The electronics box on our rover has a lift-off shell that drops into a tray with two sloping sides. Dust and splashes must not get in where they meet. Please design the seal for one side; the same piece should fit both.

Take the lower front corner of the tray's side as zero. The side is flat and 93 mm high, measured up its slope. Its front edge leans from 0 at the foot to 25 mm at the top, and its rear edge from 572 to 600 mm. The bend at the foot takes the first 2.3 mm.

The shell's front and rear walls, 2 mm sheet, end just inside those two edges, 1.3 mm off the side's inner face. On the rover's right the front wall is cut away below 40 mm, and a 4 mm plate fixed to the tray closes that corner from behind. The plate ends about 1 mm off the side and reaches 6.5 mm in from the front edge. The hood's lower edge comes down along the top. The foot needs no seal here.

The shell comes off for every service, so the seal must stay put. 80 a year.

The seal has to fill a 1.3 mm gap at the front and rear walls and meet the hood's edge along the top, and do it again after each service. I use closed-cell foam 2 mm thick, which the walls squeeze by about a third. It is glued to the tray, so the shell can lift away from it.

The form is an upside-down U in one piece: two legs that follow the leaning front and rear edges, and a strip along the top. Separate strips would leave butt joints at the upper corners, just where hood and walls meet.

Each leg is 10 mm wide, so a 2 mm sheet edge still lands on foam if a wall sits a few millimetres further in. It also takes the whole end of the plate at the right front corner, which reaches 6.5 mm in. The legs start 6 mm up, clear of the bend. The top strip reaches 1 mm past the tray's edge, so the hood's edge presses on foam and not on metal.

It is flat with no face side, so one laser-cut shape fits both sides of the tray.

The part in build123d (millimetres):

```python
"""Tray seal."""

from functools import cache
from build123d import *

DECK_Z = 324
RAIL_H = 15
RAIL_TOP = DECK_Z + RAIL_H
BOX_FLOOR_X = 176
BOX_WAIST_X = 222
BOX_WAIST_Z = 420
BOX_FRONT_Y = (-160, -135, -45, 15)  # at the floor, the waist, the ledge and the roof
BOX_REAR_Y = (412, 440)  # at the floor and above the waist
TRAY_SEAL = (2, 10)
TRAY_SIDE = Vector(BOX_WAIST_X - BOX_FLOOR_X, 0, BOX_WAIST_Z - RAIL_TOP)  # up the left side


@cache
def make_tray_seal():
    """It lines a side of the tray where the edges of the hood and of both end walls come down.
    x runs rearward and y up the slope; the side's lower front corner, the brief's zero, is at x = -160, y = 0."""
    (t, w), top = TRAY_SEAL, TRAY_SIDE.length
    front, rear = (lambda v, y=y: y[0] + (y[1] - y[0]) * v / top for y in (BOX_FRONT_Y, BOX_REAR_Y))
    with BuildPart() as seal:
        with BuildSketch():
            Polygon((front(6), 6), (front(6) + w, 6), (front(top - w) + w, top - w), (rear(top - w) - w, top - w), (rear(6) - w, 6), (rear(6), 6), (rear(top), top + 1), (front(top), top + 1), align=None)
        extrude(amount=t / 2, both=True)
    return seal.part


result = make_tray_seal()
```
